The throttle servo of a small aircraft engine needs a mount on the outside of an upright plate. Use the plate's outer face, at the height of the servo's lugs, as datum.

The servo is a standard one with a 20 × 40 mm body, the long side along the plate, and its centre 21 mm out. It drops in from above and rests on its lugs, which have four holes 10 × 48 mm apart. The body hangs about 26 mm below them. The plate has two 3.4 mm holes, 36 mm apart and 13 mm below the datum, centred on the servo.

At stall the servo gives 0.6 N m on a 15 mm horn. That is 40 N along the plate with the horn square to the rod, and 0.6 / (0.015 × cos 37.5°) = 50 N at the ends of its swing, 37.5° either way. The rod lies 21.5 mm above the datum. Expect engine vibration and fuel mist. 60 a year.

Two flat faces at a right angle are all that is needed: one against the plate, one under the lugs. That makes it a single laser-cut blank with one bend. 5052 is chosen because it bends without cracking, here at a 1.5 mm inside radius in 1.5 mm sheet.

The shelf reaches 36 mm out and is 58 mm long. Its window is 20.6 × 40.6 mm, 0.3 mm clear all round, and leaves a 4.7 mm strip on the outer side. Four 3.4 mm holes match the lugs and lie 5 mm from the ends.

The upright flange is 20 mm high, with two 3.4 mm holes 13 mm below the shelf's top face. That leaves 7 mm below them.

The rod pulls along the plate, so the shelf takes the 50 N in its own plane, where it is stiffest. The rod's height adds only 50 × 21.5 / 48 = 22 N up or down at the lugs.

The part in build123d (millimetres):

```python
"""Servo bracket. Its origin is where the side plate's face meets the servo's seat."""

from build123d import *

PANEL_T = 2
SIDE_X = 55
M3_CLEAR = 3.4
THROTTLE_X = -78
SERVO_HOLES = (10, 48)
SERVO_WINDOW = (20.6, 40.6)
BRACKET_T = 1.5
BRACKET_W = 58
BRACKET_H = 20
BRACKET_OUT = 36
BRACKET_HOLES = 36
BRACKET_DROP = 13
CUT = Mode.SUBTRACT
BASE = (Align.CENTER, Align.CENTER, Align.MIN)
X = Vector(1, 0, 0)
Z = Vector(0, 0, 1)
SIDES = (1, -1)
CORNERS = [(1, 1), (-1, 1), (-1, -1), (1, -1)]


def rod(d, start, way, length, mode=Mode.ADD):
    """A round boss, or a hole, from a point along a direction."""
    with Locations(Plane(start, z_dir=way)):
        Cylinder(d / 2, length, align=BASE, mode=mode)


def holes(d, points, z=0, depth=200, way=Z):
    with Locations(*[Plane((x, y, z), z_dir=way) for x, y in points]):
        Cylinder(d / 2, depth, align=BASE, mode=CUT)


SERVO_SCREWS = [(sx * SERVO_HOLES[0] / 2, sy * SERVO_HOLES[1] / 2) for sx, sy in CORNERS]
BRACKET_R, SERVO_OUT = BRACKET_T, -THROTTLE_X - SIDE_X - PANEL_T

with BuildPart() as bracket:
    with BuildSketch(Plane.XZ) as section:
        Polygon((0, 0), (-BRACKET_OUT, 0), (-BRACKET_OUT, -BRACKET_T), (-BRACKET_T, -BRACKET_T), (-BRACKET_T, -BRACKET_H), (0, -BRACKET_H), align=None)
        fillet(section.vertices().sort_by_distance((-BRACKET_T, -BRACKET_T, 0))[0], BRACKET_R)
        fillet(section.vertices().sort_by_distance((0, 0, 0))[0], BRACKET_R + BRACKET_T)
    extrude(amount=BRACKET_W / 2, both=True)
    with Locations((-SERVO_OUT, 0, 0)):
        Box(*SERVO_WINDOW, 2 * BRACKET_T, mode=CUT)
    holes(M3_CLEAR, [(x - SERVO_OUT, y) for x, y in SERVO_SCREWS], 0, BRACKET_T, -Z)
    for s in SIDES:
        rod(M3_CLEAR, (0, s * BRACKET_HOLES / 2, -BRACKET_DROP), -X, BRACKET_T, CUT)

result = bracket.part
```
